We need buoyancy in a small space beside the brush mounting of a pool-floor robot: at least 70 ml displaced on each side, 600 pieces a year. It must keep its volume at 4 m depth.

Measure x forward from the wheel axis, y outward from the middle and z up from the floor.

- Behind is a block with a flat front face at x 163. Yours is held against it.
- Inboard is an upright steel sheet, its outer face at y 129. It slides 3 mm fore and aft when belts are tightened.
- Below, the sheet's foot lies at z 32 to 35, with M5 screw ends up to z 37 at y 143.
- Above and outside is the shell. As far forward as x 216, its inner face stays outside y 183 up to z 61, then outside a line through y 163, z 74 to y 134, z 83.
- In front, stop at x 216.

At 4 m the water presses with 0.4 bar. A soft foam would shrink and lose lift, so this is rigid closed-cell PVC foam.

The limits are the same all along x, so a plain prism fills the space well. I rout one five-sided outline through 50 mm of foam; there is no mould and no second set-up. The flat rear face, 48 mm wide, gives a full bonding surface against the block behind.

The underside is at z 39, 2 mm above the screw ends. The inner face at y 134 stays 5 mm off the steel sheet. The upper side slopes in two flats, through y 182, z 61 and y 160, z 73 to y 134, z 82, and follows the shell without touching it.

The outline has 1,617 mm², so each block displaces 81 ml.

CAD program (build123d, mm):

```python
"""Cheek float, drawn lying on its rear face: x here is the brief's y, y is its z, and z runs forward from its x 163."""

from build123d import *

DECK_Z = 32
FLOATS = {
    "Tower float": (Plane.XZ.offset(-46), 22, [(43, DECK_Z), (106, DECK_Z), (106, 174), (80, 177, 14), (57, 228), (43, 240)]),
    "Flank float": (Plane.XZ.offset(-66.5), 20, [(43, DECK_Z), (121, DECK_Z), (121, 130), (108, 125, 14), (74, 126, 14), (55, 206), (43, 229)]),
    "Deck float": (Plane.XZ.offset(-110.5), 44, [(43, DECK_Z), (230, DECK_Z), (230, 77), (200, 89), (78, 99, 14), (55, 110, 14), (43, 156)]),
    "Nose float": (Plane.XY.offset(DECK_Z), 48, [(240, 16), (240, 66), (194, 66), (220, 48, 60), (236, 16)]),
    "Skirt float": (Plane.YZ.offset(98), 65, [(124, DECK_Z), (193, DECK_Z), (193, 58), (177, 71), (124, 90)]),
    "Cheek float": (Plane.YZ.offset(163), 50, [(134, DECK_Z + 7), (182, DECK_Z + 7), (182, 61), (160, 73), (134, 82)]),
    "Top float": (Plane.XZ.offset(-99), 75, [(-68, 214), (40, 214), (40, 221), (22, 242), (2, 244, 11), (-2, 262), (-44, 261, 10), (-59, 240)]),
    "Side float": (Plane.XZ.offset(-123), 24, [(-36, 116), (6, 116), (22, 230), (-38, 230), (-48, 170)]),
    "Back float": (Plane.YZ.offset(-82), 20, [(24, 90), (80, 90), (80, 170), (66, 214), (24, 214)]),
}


def outline(corners, plane=Plane.XY):
    """A polygon through (u, v) or (u, v, corner radius)."""
    with BuildSketch() as sketch:
        area = sum(a[0] * b[1] - a[1] * b[0] for a, b in zip(corners, [*corners[1:], corners[0]]))
        Polygon(*[c[:2] for c in corners[:: 1 if area > 0 else -1]], align=None)
        for u, v, r in (c for c in corners if len(c) == 3):
            fillet(sketch.vertices().sort_by_distance((u, v, 0))[0], r)
    return plane * sketch.sketch


name = "Cheek float"

_, thickness, corners = FLOATS[name]
with BuildPart() as block:
    extrude(outline(corners), thickness)

result = block.part
```
